- A drone's battery slides into an open bay until it meets this part, which also keeps the bay's sides from leaning over.
- Bay: 37 mm between side rails and 37 mm from floor to roof. Heights count from the floor.
- Each rail is 3 mm thick and has an upright slot, 12.1 x 3.1 mm, centred at height 18.5.
- The pack is 34 mm wide and centred, and reaches from height 2 to 27. Its edges are rounded to 2.5 mm.
- Its leads leave toward this part at height 14.5, up to 13 mm off centre. Their plugs, 16 x 8 mm and 10.6 x 4.1 mm in section, must pass through, one after the other.
- A nose-first landing presses the pack forward with up to 36 N.
- Needed: 50 a year.

The part must stop the pack and still let its plugs through, so it is a plate with a window. I rout it from 3 mm plywood.

The plate fills the bay, 37 x 37 mm, and is glued to floor, roof and rails. As a closed frame it braces the rails sideways. A 12 mm tab on each side fills the thickness of its rail and sets the position while the glue dries.

The window is 28 x 16 mm with 4 mm corners. The larger plug passes with room to turn, and the outermost lead stays inside the opening. Below it remains a band 10.5 mm high, and the flat of the pack's end bears on 6 mm of that. Even if only this band worked, across 28 mm, 36 N would bend it at 36 x 28 / 8 / 15.75 = 8 MPa.

CAD program (build123d, mm):

```python
"""Tray stop. Closes the bay's front, and braces its rails sideways.

Drawn flat about its centre: x runs across the bay, y up from height 18.5, z toward the pack.
The constants in Z, and ARM_TOP, count from the ground, 24 mm below the bay's floor.
"""

from build123d import *

PLY = 3  # the sheet as measured: every slot follows it
PLAY = 0.1  # a slot over its tab
SLOT = PLY + PLAY
RELIEF = 1.1  # radius that frees a tab's corner from the 2 mm cutter
TAB = 12
HUB_GAP = 22  # between the drone's two hub plates, the lower of which is the bay's roof
ARM_TOP = 95
ARM_DEPTH = 40
TOP_PLATE_Z = ARM_TOP - ARM_DEPTH / 2 + HUB_GAP / 2
BOTTOM_PLATE_Z = TOP_PLATE_Z - HUB_GAP - PLY
BATTERY = (105, 34, 25)  # three cells, 2200 mAh
HEADROOM = 4  # from the pack to the arms' undersides
RAIL_Y = 20
GRIP_T = 2
BATTERY_Z = ARM_TOP - ARM_DEPTH - HEADROOM - BATTERY[2]
TRAY_Z = BATTERY_Z - GRIP_T - PLY
STOP_H = BOTTOM_PLATE_Z - TRAY_Z - PLY
STOP_WINDOW = (28, 16)
BAY_W = 2 * RAIL_Y - PLY


def reliefs(sketch):
    """Centres of the reliefs at the square inside corners: a T-bone in a slot for one sheet, else a dog-bone."""
    face, centres = sketch.face(), []
    lines = face.edges().filter_by(GeomType.LINE)
    for corner in (Vector(v) for v in face.vertices()):
        legs = [e @ (1 - end) - corner for e in lines for end in (0, 1) if (e @ end - corner).length < 1e-4]
        if len(legs) != 2:
            continue
        short, long = sorted(legs, key=lambda leg: leg.length)
        a, b = short.normalized(), long.normalized()
        if abs(a.dot(b)) < 0.01 and not face.is_inside(corner + (a + b) * 0.2):
            widths = [leg for leg in legs if abs(leg.length - SLOT) < 0.01]
            centres.append(corner + (a + b - widths[0].normalized()) if widths else corner + (a + b) * 0.7)
    return centres


height = STOP_H
window = STOP_WINDOW
width = BAY_W

with BuildPart() as plate:
    with BuildSketch() as sketch:
        Rectangle(width, height)
        Rectangle(width + 2 * PLY, TAB)
        RectangleRounded(*window, 4, mode=Mode.SUBTRACT)
        with Locations(*reliefs(sketch)):
            Circle(RELIEF, mode=Mode.SUBTRACT)
    extrude(amount=PLY)

result = plate.part
```
